- 300 a year, for the loading rail of a drone catapult that crews assemble outdoors.
- The plate stands behind two splayed legs and anchors them to the rail. It also anchors a carrying handle fixed to the right leg.
- Positions from the middle of the rail's underside, x to the left, z up, in mm.
- Rail core: 6061 aluminium, 60 wide, upright sides; permanent joint.
- Leg screws, M8: (±54, −44) and (±82, −85.5). Legs splay 34°.
- Handle screws, M8 hand knobs: (−165, −6) and (−132, −52).
- All screws enter from the front. The crew must not need a spanner or loose nut behind.
- Keep clear: a carriage sweeps 66 either side of centre, above z = 40.
- Each foot pushes up with 200 N, 338 outboard of its upper screw. A front plate takes half.

With no nuts allowed behind, this plate has to be the nut. It is 12 mm thick, so each M8 thread has 1.5 diameters of engagement, which suits aluminium that sees screws go in and out at every hire. Strength alone would need less: the lower leg screw brings 200 × 338 / 50 / 2 = 680 N, or 7 MPa of bearing.

It is laser cut from 6061-T6, with six holes tapped M8, and can be welded to the rail. A 60.3 mm notch fits over the rail core and seats on its underside.

An ear reaches out to the right for the two handle screws and keeps at least 12 mm from their centres to its edge. Near the rail it stays 26 mm above the underside, below the carriage, and rises only outside the carriage's path. The ear's free corners are rounded to 6 mm.

The model, in OpenSCAD:

```openscad
/* Rear bracket plate, drawn flat: x to the left, y up, z forward from its rear face.

The rail's underside, from which the brief measures heights, is at y = -392.
*/

$fn = 96;

RAIL_TOP = -293;
RAIL_H = 99;
CORE_W = 60;
RAIL_BOTTOM = RAIL_TOP - RAIL_H;
HEAVY_T = 12;
LEG_SPLAY = 34;
LEG_PIVOT = [54, -436];
LEG_BOLTS = [0, 50];
KNOBS = [[-165, -398], [-132, -444]];

// A polygon with its outer and inner corners rounded alike.
module outline(points, radius) {
    offset(r = radius) offset(r = -2 * radius) offset(delta = radius)
        polygon(points);
}

function symmetric(points) = [
    each points,
    for (i = [len(points) - 1 : -1 : 0]) [-points[i][0], points[i][1]]
];

function leg_point(side, down, out = 0) = [
    side * (LEG_PIVOT[0] + out * cos(LEG_SPLAY) + down * sin(LEG_SPLAY)),
    LEG_PIVOT[1] + out * sin(LEG_SPLAY) - down * cos(LEG_SPLAY)
];

LEG_BOLT_SPOTS = [for (side = [-1, 1], down = LEG_BOLTS) leg_point(side, down)];

module bracket_outline() {
    outline(symmetric([
        leg_point(1, 68, -34),
        leg_point(1, 68, 30),
        [62, RAIL_BOTTOM],
        [48, RAIL_BOTTOM + 28]
    ]), 4);
}

module rail_notch() {
    translate([-CORE_W / 2 - 0.15, RAIL_BOTTOM])
        square([CORE_W + 0.3, -RAIL_BOTTOM]);
}

module ear() {
    outline([
        [-40, -366], [-80, -366], [-98, -322], [-120, -322],
        [-184, -402], [-125, -475], [-40, -450]
    ], 6);
}

linear_extrude(height = HEAVY_T)
    difference() {
        union() {
            bracket_outline();
            ear();
        }
        rail_notch();
        for (p = concat(LEG_BOLT_SPOTS, KNOBS))
            translate(p) circle(d = 8);
    }
```
